Two aluminium studs must be joined electrically and fed by one cable, in a closed bay in air.

The studs are M16, at x = ±100 mm on a level line, y = 0. Each has a nut behind and a nut in front to clamp the connection, which may be up to 6 mm thick. Studs of the opposite pole stand on the same line at x = 0 and ±200 mm, with nuts 24 mm across flats. Keep at least 20 mm from them. The space above is free to y = 150 mm. The cable arrives at x = 50, y = 55 mm, with a lug for an M8 screw.

It carries 12.5 A at 800 V and 40 kHz. 20 a year.

A straight bar would hit the opposite stud at x = 0. So I use a comb: a back 232 × 30 mm, centred at y = 55 mm, with a finger down to each stud. The back's lower edge is at 40 mm, which leaves 26 mm to the corner of the opposite nut.

At 40 kHz the current keeps to the outer 0.33 mm of copper. Beside a stud hole that leaves about 13 mm², so 12.5 A gives under 1 A/mm². A 3 mm sheet is ample and lies flat under the nuts.

The fingers are 32 mm wide with 17.5 mm holes, whose 1.5 mm of play takes up error in the studs' spacing. A 9 mm hole in the back takes the lug. The bar is laser cut, then tinned, because bare copper on aluminium corrodes.

CAD program (OpenSCAD, mm):

```openscad
// Short bus bar.

$fn = 96;

function row(count, pitch) = [for (k = [0 : count - 1]) (k - (count - 1) / 2) * pitch];

CLEAR_8 = 9;  // clearance hole
TURN_D = 100;
FESTOON = row(5, TURN_D);
STEM_D = 16;
BUS_T = 3;
BUS_OFFSET = 55;

stems = [FESTOON[1], FESTOON[3]];

module rounded_rectangle(width, height, r) {
    offset(r = r)
        square([width - 2 * r, height - 2 * r], center = true);
}

// Upright slot, from the centre of its lower end
module slot(length, d) {
    hull()
        for (y = [0, length])
            translate([0, y])
                circle(d = d);
}

linear_extrude(height = BUS_T)
    difference() {
        union() {
            translate([0, BUS_OFFSET])
                rounded_rectangle(stems[1] - stems[0] + 32, 30, 4);
            for (x = stems)
                translate([x, 0])
                    slot(BUS_OFFSET - 8, 32);
        }
        for (x = stems)
            translate([x, 0])
                circle(d = STEM_D + 1.5);
        translate([TURN_D / 2, BUS_OFFSET])
            circle(d = CLEAR_8);  // for the generator's cable lug
    }
```
